- Lower skin of an inspection drone's body; 25 a year. Millimetres from the body's centre; the probe points to −y.
- Each lobe, along +x, repeated every 90° and mirrored. M2.5: spacers (195.3,52.3), (94.2,94.2), (70.5,27); bulkhead (196.5,18), (218,18); servo (231,33), (231,45). Grommet, 12 hole: (186,41).
- M3: boards (±53,±53), (±20.5,−117.5), (±20.5,−164.5); key access (0,−196.5).
- M2.5, belly units: (−114,50), (−94,50), (±11,158), (−159,±21), (±5,−100), (±37,−100).
- Keyed 24 x 12 battery sockets: (±21,−100), left one reversed.
- Lead plugs, 8 across: (−104,50), (0,158), (0,210.5), (±20,−178). Pump port, 9 across: (−104,62).
- Battery cassette: 5 mm pins (±70.5,−13); 5 mm key sliding from (57,−18) to (57,−27).
- Memory card and data socket reached at (150,0).
- Rotors sweep spheres of 168 mm radius about (±235,±235).
- Landing: 1,200 N in plane at one lobe's bulkhead.
- Live boards stand 5 mm above.

Every feature goes straight through, so the plate is drilled and routed from flat sheet in one set-up. Phenolic laminate insulates, which suits live boards 5 mm above it. It is 1.5 mm thick. About 89 mm of a lobe's width is left at the grommet holes, so the landing load averages 1,200 / (89 x 1.5) = 9 MPa there; near the screws I estimate 65, to be tested.

The four bays are arcs of 140 mm radius about (±196, ±196). They keep the edge about 15 mm or more outside the rotors' spheres and leave lobes wide enough for two servos each.

M2.5 screws get 2.9 mm holes and M3 screws 3.4. The cassette's pins have 0.3 mm of play all round. Its key runs in a slot 6.2 mm wide, so the pins locate the cassette and the key only decides which way round it goes. Lead holes are 8.5 mm, so a finished lead passes with its plug on. The battery openings follow the sockets' cut corners with 0.2 mm to spare. A 26 x 14 mm window gives access to the card and the data socket.

CAD program (FreeCAD, mm):

```python
"""Bottom plate. Its underside lies at z = 0, with z up; x and y are measured from the body's centre."""

import math

import FreeCAD as App
import Part
from FreeCAD import Vector

POD = 235  # body centre to a pod's centre, along X and along Y
ROOT_Y = 39  # lobe's centre line to the middle of a servo and its arm
CLEAR = {2: 2.4, 2.5: 2.9, 3: 3.4}
SERVO_EDGE_HOLES = [(-4, -6), (-4, 6)]
PLATE_T = 1.5
BAY, BAY_R = 196, 140  # centre and radius of the concave edge
LOBE_END, LOBE_TIP = 221, 236
BULKHEAD_X = (196.5, 218)
BULKHEAD_SCREW_Y = 18
END_POST, MID_POST, INNER_POST = (195.3, 52.3), (94.2, 94.2), (70.5, 27)
GROMMET_AT, GROMMET_HOLE = (186, 41), 12
PLAY = 0.3
KEY_SLIDE = 9
TRAY_PINS, TRAY_KEY, TRAY_PIN_D = [(s * INNER_POST[0], -13) for s in (-1, 1)], (57, -INNER_POST[0]), 5
TRAY_KEY = (57, -INNER_POST[1])
PACK_SOCKET = (21, -100)
PACK_SOCKET_SCREW = 16
POWER_HOLES = [(x, y) for x in (-53, 53) for y in (-53, 53)]
PAYLOAD_Y = -141
PAYLOAD_HOLES = [(x, y) for x in (-20.5, 20.5) for y in (-23.5, 23.5)]
COMPUTER = ((150, 0), (65, 30, 14))
CARD_WINDOW = (26, 14)
PUMP, FLOW = ((-104, 50), (32, 36, 28), 20), ((0, 158), (30, 18, 5.5), 22)
BELLY_HOLE = 8.5
PUMP_OUTLET_Y = 12
PORT_D = 9
COMPASS_HOLE = (0, 210.5)
SIGHT_HOLE = (20, -178)
SADDLE_AT = (-159, 0)
SADDLE_SCREW = 21


def turned(points, quarter):
    """Plan points turned by a number of right angles."""
    for _ in range(quarter):
        points = [(-y, x) for x, y in points]
    return points


def both_sides(x, y):
    return [(-x, y), (x, y)]


def all_round(*points):
    """Each plan point on both sides of all four lobes."""
    return [p for k in range(4) for x, y in points for p in turned([(x, y)] if x == y else [(x, y), (x, -y)], k)]


def unit_holes(unit):
    (x, y), _, pitch = unit
    return [(x - pitch / 2, y), (x + pitch / 2, y)]


SERVO_POINTS = all_round(*[(POD + x, ROOT_Y + y) for x, y in SERVO_EDGE_HOLES])
BULKHEAD_POINTS = all_round(*[(x, BULKHEAD_SCREW_Y) for x in BULKHEAD_X])
SPACER_POINTS = all_round(END_POST, MID_POST, INNER_POST)
BOARD_POINTS = POWER_HOLES + [(x, PAYLOAD_Y + y) for x, y in PAYLOAD_HOLES]
BELLY_POINTS = [p for unit in (PUMP, FLOW) for p in unit_holes(unit)]
PUMP_OUTLET = (PUMP[0][0], PUMP[0][1] + PUMP_OUTLET_Y)
SADDLE_POINTS = [(SADDLE_AT[0], SADDLE_AT[1] + s * SADDLE_SCREW) for s in (-1, 1)]
PACK_SOCKETS = both_sides(*PACK_SOCKET)
PACK_SEATS = [App.Placement(Vector(x, y, 0), App.Rotation(Vector(0, 0, 1), 180 if x < 0 else 0)) for x, y in PACK_SOCKETS]  # the left one is turned round: both have plus inboard
PACK_SOCKET_POINTS = [(x + s * PACK_SOCKET_SCREW, y) for x, y in PACK_SOCKETS for s in (-1, 1)]


def upright_edges(solid):
    return [e for e in solid.Edges if e.BoundBox.ZLength > PLATE_T / 2]


def drills(points, d):
    """Cylinders that reach past both sides of the plate."""
    return [Part.makeCylinder(d / 2, 3 * PLATE_T, Vector(x, y, -PLATE_T)) for x, y in points]


def plate_outline():
    """Four lobes between four concave bays."""
    edge = BAY - BAY_R
    middle = BAY - BAY_R / math.sqrt(2)
    half = [(LOBE_END, 23), (LOBE_TIP, 28), (LOBE_TIP, 50), (BAY, edge)]
    lobe = [(x, -y) for x, y in reversed(half)] + half
    edges = []
    for k in range(4):
        edges += Part.makePolygon([Vector(x, y, 0) for x, y in turned(lobe, k)]).Edges
        bay = [Vector(x, y, 0) for x, y in turned([(BAY, edge), (middle, middle), (edge, BAY)], k)]
        edges.append(Part.Arc(*bay).toShape())
    outline = Part.Face(Part.Wire(edges)).extrude(Vector(0, 0, PLATE_T))

    def reach(e):
        return max(abs(e.CenterOfMass.x), abs(e.CenterOfMass.y))

    outline = outline.makeFillet(4, [e for e in upright_edges(outline) if reach(e) > LOBE_TIP - 1])
    outline = outline.makeFillet(1.6, [e for e in upright_edges(outline) if BAY + 1 < reach(e) < LOBE_END + 0.1])
    return outline.cut(drills(SERVO_POINTS + BULKHEAD_POINTS + SPACER_POINTS, CLEAR[2.5]))


def pack_profile(grow):
    """Section of the pack plugs: the minus end, toward +x, has its corners cut off as a key."""
    x, y = 12 + grow, 6 + grow
    key = 3.5 + (2 - math.sqrt(2)) * grow
    points = [(-x, -y), (x - key, -y), (x, key - y), (x, y - key), (x - key, y), (-x, y), (-x, -y)]
    wire = Part.makePolygon([Vector(px, py, -PLATE_T) for px, py in points])
    profile = Part.Face(wire).extrude(Vector(0, 0, 3 * PLATE_T))
    return profile.makeFillet(2 + grow, upright_edges(profile))


def key_slot():
    x, y = TRAY_KEY
    r, top, z = TRAY_PIN_D / 2 + 2 * PLAY, y + KEY_SLIDE, -PLATE_T
    wire = Part.Wire([
        Part.LineSegment(Vector(x + r, y, z), Vector(x + r, top, z)).toShape(),
        Part.Arc(Vector(x + r, top, z), Vector(x, top + r, z), Vector(x - r, top, z)).toShape(),
        Part.LineSegment(Vector(x - r, top, z), Vector(x - r, y, z)).toShape(),
        Part.Arc(Vector(x - r, y, z), Vector(x, y - r, z), Vector(x + r, y, z)).toShape(),
    ])
    return Part.Face(wire).extrude(Vector(0, 0, 3 * PLATE_T))


def card_window():
    (x, y), (length, width) = COMPUTER[0], CARD_WINDOW
    window = Part.makeBox(length, width, 3 * PLATE_T, Vector(x - length / 2, y - width / 2, -PLATE_T))
    return window.makeFillet(3, upright_edges(window))


lead_holes = [PUMP[0], FLOW[0], COMPASS_HOLE, *both_sides(*SIGHT_HOLE)]
openings = []
for points, d in ((all_round(GROMMET_AT), GROMMET_HOLE), (BOARD_POINTS + [(0, -BULKHEAD_X[0])], CLEAR[3]), (TRAY_PINS, TRAY_PIN_D + 2 * PLAY), (BELLY_POINTS + SADDLE_POINTS + PACK_SOCKET_POINTS, CLEAR[2.5]),
                  (lead_holes, BELLY_HOLE), ([PUMP_OUTLET], PORT_D + 1)):
    openings += drills(points, d)
openings += [pack_profile(0.2).transformed(seat.toMatrix()) for seat in PACK_SEATS]
openings.append(key_slot())  # takes the cassette's key
openings.append(card_window())  # way to the memory card and the data socket
plate = plate_outline().cut(openings)

result = plate
Part.show(result)
```
